This half of a toy's arm carries the shoulder joint, on either side of the body. The datum is the shoulder axis on the arm's joint plane, with the arm hanging. The torso's flank begins 4.2 mm inward and is 2.6 mm thick. Its 9.2 mm bore opens on a seam, and the first 1.1 mm is widened to 10.6 mm for a 9 × 1 mm friction O-ring. Inside, a rib 9.85 to 12.05 mm inward and 2.5 to 5.7 mm below the axis ends level with it, facing rearward; it must stop the arm at 147° forward. The outer half has a 13.5 mm shoulder and a 5.5 mm radius paw, 21.3 mm below, with a rebate 0.9 mm deep and 0.9 mm in from the edge, and a 1.7 mm hole at the paw's centre. A child pulls the paw sideways with 90 N or twists with 0.34 N m, indoors. 2,000,000 a year.

The pull at the paw decides the post: 90 N × 21.3 mm on a 9 mm post with a 5 mm hole (65 mm³) is 30 MPa, within what ABS bears for a short pull. The hole keeps the post's wall at 2 mm, so it doesn't sink.

An 11.4 mm disc, 2.4 mm thick, sits 0.25 mm behind the flank and overlaps the bore by 1.1 mm all round. The post leaves 0.8 mm in the ring's seat, which squeezes the 1 mm ring by a fifth. Behind the disc, a lug spans 33° to each side of upright, so it meets the rib at 180 − 33 = 147°. The twist puts 84 N on 6.8 mm² there, or 12 MPa.

The part is injection moulded; two slides form the post and disc, which a straight draw can't release. A lip, a 1.5 mm pin and a 0.3 mm ridge, melted by ultrasonic welding, join it to the outer half. Front-to-back symmetry of the arm lets it fit both sides.

The part in CadQuery (millimetres):

```python
"""Foreleg inner."""

import math
import cadquery as cq

LIMB_WALL = 1.8
CAP_WALL = 1.2
DRAFT, RIB_DRAFT = 1, 0.6
LIP_H, LIP_PLAY, LIP_OUTSIDE = 0.8, 0.1, 0.9  # stepped joint between two halves
DIRECTOR_AT, DIRECTOR_W, DIRECTOR_H, DIRECTOR_FLANK = 0.3, 0.45, 0.3, 30  # the ridge that an ultrasonic weld melts
LEAD_IN = 0.3
FIT = 0.1
PLAY = 0.2
RING_GAP = 0.8
RING_SEAT = 1.1
RING_ROOM = 1.3
ARM_X = 17.2
ARM_RANGE = (40.2, 147)  # forward from hanging straight down
TORSO_X = 13
FLANK, POST_WALL = 2.6, 2  # the torso's wall round each journal, and the wall of a post
DISC_X = TORSO_X - FLANK - 0.25
DISC_T = 2.4
LUG_L = 2.6
LUG_W = 3.2
SHOULDER_JOURNAL = (9, 11.4, 180 - ARM_RANGE[1])
DRUM_D, DRUM_IN, DRUM_EDGE = 13.5, ARM_X - TORSO_X - 0.3, 0.8
ARM_IN, ARM_ROOT_R, ARM_WAIST_R, ARM_EDGE = 2, 6.6, 19, 0.7
PAW_AT, PAW_R = 21.3, 5.5
PIN_D, PIN_L, SOCKET_D = 1.5, 2, 3.6
ARM_PINS = [(0, -PAW_AT)]


def slope(degrees):
    return math.tan(math.radians(degrees))


def at(x):
    return cq.Workplane("YZ", origin=(x, 0, 0))


def drafted(outline, start, height, inset=0.0, edge=0.0, angle=DRAFT):
    """A pad that narrows by its draft, with a radius round its top."""
    bottom = outline(start, inset).val()
    top = outline(start + height, inset + height * slope(angle)).val()
    pad = cq.Workplane(obj=cq.Solid.makeLoft([bottom, top], True))
    return pad.faces(">X").edges().fillet(edge) if edge else pad


def circle(d):
    return lambda x, inset: at(x).circle(d / 2 - inset)


def bone(root_r, end_r, length, waist_r):
    """Two circles, the second one length below the first, joined by a hollow arc on each side."""
    a, b = root_r + waist_r, end_r + waist_r
    down = (a * a - b * b + length**2) / (2 * length)
    across = math.sqrt(a * a - down**2)

    def outline(x, inset):
        k, m = (root_r - inset) / a, (end_r - inset) / b
        first = (across * k, -down * k)
        second = (across * m, -length + (length - down) * m)
        waist = (across - waist_r - inset, -down)
        return (
            at(x)
            .moveTo(*first)
            .threePointArc((0, root_r - inset), (-first[0], first[1]))
            .threePointArc((-waist[0], waist[1]), (-second[0], second[1]))
            .threePointArc((0, -length - end_r + inset), second)
            .threePointArc(waist, first)
            .close()
        )

    return outline


DRUM = circle(DRUM_D)
ARM = bone(ARM_ROOT_R, PAW_R, PAW_AT, ARM_WAIST_R)


def limb_lip():
    """The stepped joint of a limb: the inner half's lip."""
    inset = LIP_OUTSIDE + LIP_PLAY
    return DRUM(0, inset).extrude(-LIP_H).union(ARM(0, inset).extrude(-LIP_H))


def energy_director():
    """The ridge all round the inner half's land. The ultrasonic weld melts it into the outer half's land, until the two lands meet."""
    outer, inner = [
        [drafted(outline, 0, DIRECTOR_H, inset, angle=flank) for outline in (DRUM, ARM)]
        for inset, flank in ((DIRECTOR_AT, DIRECTOR_FLANK), (DIRECTOR_AT + DIRECTOR_W, -DIRECTOR_FLANK))
    ]
    ridge = outer[0].union(outer[1]).cut(inner[0].union(inner[1]))
    return ridge.mirror("YZ")


def limb_pins(points, length):
    """Pins on the inner half."""
    pins = cq.Workplane("YZ")
    for y, z in points:
        boss = cq.Solid.makeCone(
            SOCKET_D / 2,
            SOCKET_D / 2 + length * slope(RIB_DRAFT),
            length,
            cq.Vector(0, y, z),
            cq.Vector(1, 0, 0),
        )
        pin = (
            cq.Workplane("YZ", origin=(0, y, z))
            .circle(PIN_D / 2)
            .extrude(-PIN_L)
            .faces("<X")
            .edges()
            .chamfer(LEAD_IN)
        )
        pins = pins.add(pin.union(cq.Workplane(obj=boss)).vals())
    return pins.combine()


def journal(sizes, face, seam_x, lug_angle):
    """The post that turns in the torso's wall, a step that keeps its ring in the seat, the disc behind the wall, and behind that a lug that points lug_angle up from the rear."""
    post_d, disc_d, lug_half = sizes
    disc_x = seam_x - DISC_X
    lug_x = disc_x + DISC_T
    disc = drafted(circle(disc_d), disc_x, DISC_T)
    sides = [math.radians(lug_angle + k * lug_half) for k in (-1, 1)]
    wedge = (
        at(lug_x)
        .polyline([(0, 0)] + [(disc_d * math.cos(t), disc_d * math.sin(t)) for t in sides])
        .close()
        .extrude(LUG_L, taper=RIB_DRAFT)
    )
    lug = (
        drafted(circle(disc_d - 2 * FIT), lug_x, LUG_L, angle=RIB_DRAFT)
        .cut(drafted(circle(disc_d - 2 * LUG_W), lug_x, LUG_L, angle=-RIB_DRAFT))
        .intersect(wedge)
    )
    post = at(face).circle(post_d / 2).extrude(disc_x - face)
    step = at(face).circle(post_d / 2 + RING_GAP - PLAY).extrude(seam_x - (TORSO_X - RING_SEAT + RING_ROOM) - face)
    return post.union(step).union(disc).union(lug)


def journal_core(sizes, seam_x):
    """The hole that hollows a post from inside the limb."""
    return drafted(circle(sizes[0] - 2 * POST_WALL), 0, seam_x - DISC_X + DISC_T - CAP_WALL, edge=0.5)


def foreleg_body(inset=0.0):
    """Shoulder drum and arm of the inner half, smaller all round by inset; a smaller one runs on past the seam."""
    start = -1 if inset else 0
    drum = drafted(DRUM, start, DRUM_IN - inset - start, inset, 0.4 if inset else DRUM_EDGE)
    arm = drafted(ARM, start, ARM_IN - inset - start, inset, 0.4 if inset else ARM_EDGE)
    return drum.union(arm)


result = (
    foreleg_body()
    .union(limb_lip())
    .union(energy_director())
    .union(journal(SHOULDER_JOURNAL, DRUM_IN, ARM_X, 90))
    .cut(foreleg_body(LIMB_WALL))
    .cut(journal_core(SHOULDER_JOURNAL, ARM_X))
    .union(limb_pins(ARM_PINS, ARM_IN - LIMB_WALL / 2))
)
```
